- Lets the wearer change grip programmes through the back of a prosthetic hand.
- Seat: an oval recess in the plastic back cover, 16.4 x 24.4 mm and about 0.9 mm deep, with a round 12 mm hole in its middle. The recess is tilted 4° to the circuit board.
- Under the hole, the top of a small push switch lies 10.4 mm below the seat.
- The switch must not be held down at rest, and must work with a light press of a finger.
- Keeps dust and rain out of the hole.
- Found by touch, without looking.
- 500 a year.

Sealing and springing back are one job for rubber, so this is a single moulding of NBR, 50 Shore A, bonded round its rim in the recess. There is no separate key, spring or gasket.

The oval is 16 x 24 mm and 1 mm thick. Over the 12 mm hole it is a free membrane, meant to give under a finger.

A stem reaches down to the switch and ends 0.5 mm above it, so the button rests without pressing. It stands square to the board, not to the tilted seat, and so meets the switch straight. It tapers from 4.8 to 3.6 mm across, which keeps it stiff at the root and lets it leave the mould.

A raised round of 5 mm over the stem and eight ribs round the hole stand 0.5 mm proud, for the finger to find.

The round is small for the sake of a light press. A raised oval of 9.6 x 13.2 mm would cover nearly all of the hole, so the membrane there would be 1.5 mm thick, and up to 1.5³ = 3.4 times as stiff in bending as at 1 mm. With the small round, and ribs that start at the edge of the hole, the membrane is 1 mm thick all the way between them.

At a modulus of about 2.5 MPa this membrane bends at about 2.1 N/mm. A common small switch takes 1.6 N and moves 0.25 mm, and its force squeezes the stem by about 0.5 mm. With the gap of 0.5 mm, the finger goes 1.25 mm down. That takes 2.6 N to bend the membrane, about 1.9 N to stretch it and 1.6 N for the switch, or about 6 N in all. The large oval would take up to 8.8 + 2.9 + 1.6 = 13 N. Handbooks give a fingertip's button 2.8 to 11 N.

The model, in build123d:

```python
"""Programme button. A rubber membrane, whose stem stands over the switch on the board.

Drawn where it sits in the hand: y points out of the back of the hand, z to the fingers.
The middle of the seat is at (-4, 21.9, 60), and the board lies on the chassis at y = 8.
"""

from build123d import *

BACK = (0, 1, 0)
FRONT = (0, -1, 0)
RIGHT = (1, 0, 0)
STANDING = (Align.CENTER, Align.CENTER, Align.MIN)
CHASSIS_BACK = 8
BOARD_T = 1
BUTTON = Plane((-4, 21.9, 60), x_dir=RIGHT, z_dir=BACK).location * Rot(4, 0, 0)
BUTTON_OVAL = (8, 12)
BUTTON_HOLE = 12
SWITCH_H = 2.5
BUTTON_GAP = 0.5

a, b = BUTTON_OVAL
x, y, z = BUTTON.position
with BuildPart() as p:
    with BuildSketch(BUTTON):
        Ellipse(a, b)
    extrude(amount=1, dir=BACK)
    with BuildSketch(BUTTON):
        with PolarLocations(BUTTON_HOLE / 2, 8):  # ribs from the edge of the hole, so that the membrane stays thin
            Rectangle(12, 0.8, align=(Align.MIN, Align.CENTER))
        Ellipse(a - 0.7, b - 0.7, mode=Mode.INTERSECT)
        Circle(2.5)  # over the stem
    extrude(amount=1.5, dir=BACK)
    with Locations(Plane((x, y + 0.5, z), z_dir=FRONT)):
        Cone(2.4, 1.8, y + 0.5 - CHASSIS_BACK - BOARD_T - SWITCH_H - BUTTON_GAP, align=STANDING)

result = p.part
```
